Each fan has 108 of these in its front guard, 10.8 million a year, to keep fingers from the blades while letting air through. From the shaft's axis, and from the front face of a centre plate of 44 mm radius as zero, each one starts on that face and ends inside a rim band of 186.8 mm inner radius that lies 37.3 to 47.3 mm behind it; the rear guard's rim fills the band from 43.8 mm back. A middle ring of 141 mm mean radius is joined on behind, a trim disc of 51 mm radius has its edge 1.6 mm in front of the plate's face, and the gap between neighbours at the rim must stay below 12 mm.

Thin, stiff and weldable means steel wire. At 1.4 mm diameter, 108 of them leave 9.4 mm between neighbours at the rim and take little of the air's path.

The wire starts at 38 mm radius, so 6 mm lies on the plate for the weld. It stays flat out to 55 mm, past the trim disc, whose edge clears it by 0.2 mm. From there it slopes back by 4° and then turns rearward into the band.

Both bends have a 28 mm radius. The large bend leaves about 9 mm of straight wire at the end, of which 6 mm touches the band. The wire stops 0.4 mm short of the rear guard's rim, so the guard can close.

Each is cut and bent from wire on one machine, with both bends in one plane. Powder coat follows after welding, because it would insulate the joints.

The part in CadQuery (millimetres):

```python
"""Front spoke. x is the radius from the shaft's axis and z runs forward; the centre plate's front face is at z = 125.3."""

from math import cos, radians, sin, tan
import cadquery as cq

GUARD_R = 188
BAND_T = 1.2
BAND_Z = 78
RIM_W = 4
SPOKE_D = 1.4
SPOKE_START = 38
SPOKE_SLOPE = 4
SPOKE_BEND = 28
RIM_Z = BAND_Z - 0.5
FRONT_Z = 126
FRONT_KINK = 56
FRONT_R = GUARD_R - BAND_T - SPOKE_D / 2
RISE = tan(radians(SPOKE_SLOPE))
SHOULDER_Z = FRONT_Z - (FRONT_R - FRONT_KINK) * RISE

# distance from each corner to the ends of its bend
slope = radians(SPOKE_SLOPE)
kink = SPOKE_BEND * tan(slope / 2)
shoulder = SPOKE_BEND * tan((radians(90) - slope) / 2)

path = (
    cq.Workplane("XZ")
    .moveTo(SPOKE_START, FRONT_Z)
    .lineTo(FRONT_KINK - kink, FRONT_Z)
    .tangentArcPoint(
        (FRONT_KINK + kink * cos(slope), FRONT_Z - kink * sin(slope)), relative=False
    )
    .lineTo(FRONT_R - shoulder * cos(slope), SHOULDER_Z + shoulder * sin(slope))
    .tangentArcPoint((FRONT_R, SHOULDER_Z - shoulder), relative=False)
    .lineTo(FRONT_R, RIM_Z + RIM_W + 0.4)
)

result = (
    cq.Workplane("YZ", origin=(SPOKE_START, 0, FRONT_Z))
    .circle(SPOKE_D / 2)
    .sweep(path)
)
```
